A 3D printer's chamber is warmed by a fan and a 230 V, 900 W finned element in a box behind the rear partition. This part is the face of that unit toward the chamber. It carries fan and element and lets the air in and out.

Datum: middle of the partition's opening, x sideways, y up.

- Opening: 246 × 80 mm, with M3 threads at x ±130, y ±33.
- Box behind: M3 threads at x ±114, y ±25.
- Fan: 60 mm square, middle at x 68, four M4 screws on a 50 mm square; hub 30 mm. It draws in 38 m³/h.
- Element: 100 × 62 mm of fins, middle at x −35, four M4 screws 120 × 40 mm apart; 160 °C.
- Fingers must reach neither blades nor element.
- The bed's frame passes 9 mm in front of the partition. At the bottom of the travel one of the bed's spring seats, at x 55, comes within 6.5 mm of it, but only above y 41. The floor lies 52 mm below the datum.
- The unit comes out into the chamber for service.
- 400 a year.

Everything in the heating unit hangs on this one sheet, so the unit comes out forward as a cassette once its leads are undone in the base and four screws are out. It is 1.5 mm steel, 272 × 92 mm, which laps the opening by 13 mm at the ends and 6 mm above and below. Even with M4 button heads, 2.2 mm high, it stands only 3.7 mm proud, and the bed's frame clears it by 5 mm. The spring seat passes no screw head, only the sheet's upper edge, and clears that by 6.5 − 1.5 = 5 mm.

- **Intake:** three ring slots, each 4 mm wide, lie before the blades; the middle stays closed where the hub is. Two crossed spokes, 2.5 mm wide, hold the rings. The open area is about 1,460 mm², so 38 m³/h passes at 0.0106 / 0.00146 = 7 m/s.
- **Outlet:** sixteen upright slots, 3 × 56 mm, cover the fins. They give about 2,650 mm², more than the intake.
- **Guarding:** no slot is wide enough for a finger.

Laser cutting makes all slots and holes in one pass without a tool. Steel stands the 160 °C, and zinc plating protects it from rust.

The model, in FreeCAD:

```python
"""Heater plate."""

import FreeCAD as App
import Part
from FreeCAD import Vector

SHEET = 1.5
CLEAR = {2: 2.4, 3: 3.4, 4: 4.5, 5: 5.5}
SIDES = (-1, 1)
SLOT_W = 3
FAN = 60
FAN_HOLES = 50
CASSETTE_H = 76
BOX_FLANGE = 16
HEATER_BOX = (210, CASSETTE_H, 70)
HEATER_FAN_Y = 68
ELEMENT_Y = -35
ELEMENT = (100, 62, 26)
ELEMENT_HOLES = (120, 40)
INTAKE_RINGS, INTAKE_W, INTAKE_SPOKE = (31, 42, 53), 4, 2.5  # ring slots before the fan's blades; they pass 38 m3/h


def grid(a, b, middle=(0, 0)):
    """The corners of an a x b hole pattern; two holes if a or b is 0."""
    return sorted({(middle[0] + i * a / 2, middle[1] + j * b / 2) for i in SIDES for j in SIDES})


def holes(points, d):
    """Cutters for round holes in the sheet."""
    return [Part.makeCylinder(d / 2, SHEET, Vector(x, y, -SHEET)) for x, y in points]


def slot_field(middle, count, length, pitch=6):
    """Cutters for a row of upright air slots."""
    r = SLOT_W / 2
    h = length / 2 - r
    slots = []
    for i in range(count):
        x = middle[0] + (i - (count - 1) / 2) * pitch
        y = middle[1]
        a, b = Vector(x + r, y - h, -SHEET), Vector(x + r, y + h, -SHEET)
        c, d = Vector(x - r, y + h, -SHEET), Vector(x - r, y - h, -SHEET)
        outline = Part.Wire([
            Part.LineSegment(a, b).toShape(),
            Part.Arc(b, Vector(x, y + h + r, -SHEET), c).toShape(),
            Part.LineSegment(c, d).toShape(),
            Part.Arc(d, Vector(x, y - h - r, -SHEET), a).toShape(),
        ])
        slots.append(Part.Face(outline).extrude(Vector(0, 0, SHEET)))
    return slots


def box_screws(size):
    return grid(size[0] + BOX_FLANGE + 2, size[1] - 26)


def cassette_screws(size):
    return grid(size[0] + 2 * BOX_FLANGE + 18, size[1] - 10)


def cassette_blank(size):
    length, width = size[0] + 2 * BOX_FLANGE + 30, size[1] + 16
    sheet = Part.makeBox(length, width, SHEET, Vector(-length / 2, -width / 2, -SHEET))
    sheet = sheet.makeFillet(4, [e for e in sheet.Edges if e.BoundBox.ZLength > SHEET / 2])
    return sheet.cut(holes(cassette_screws(size) + box_screws(size), CLEAR[3]))


fan_middle = Vector(HEATER_FAN_Y, 0, -SHEET)
spokes = [
    Part.makeBox(FAN, INTAKE_SPOKE, SHEET, fan_middle - Vector(FAN / 2, INTAKE_SPOKE / 2, 0)),
    Part.makeBox(INTAKE_SPOKE, FAN, SHEET, fan_middle - Vector(INTAKE_SPOKE / 2, FAN / 2, 0)),
]
intake = []
for d in INTAKE_RINGS:
    ring = Part.makeCylinder((d + INTAKE_W) / 2, SHEET, fan_middle)
    ring = ring.cut(Part.makeCylinder((d - INTAKE_W) / 2, SHEET, fan_middle))
    intake += ring.cut(spokes).Solids

plate = cassette_blank(HEATER_BOX)
plate = plate.cut(intake)
plate = plate.cut(slot_field((ELEMENT_Y, 0), 16, ELEMENT[1] - 6))
plate = plate.cut(holes(grid(FAN_HOLES, FAN_HOLES, (HEATER_FAN_Y, 0)) + grid(*ELEMENT_HOLES, (ELEMENT_Y, 0)), CLEAR[4]))

result = plate
Part.show(result)
```
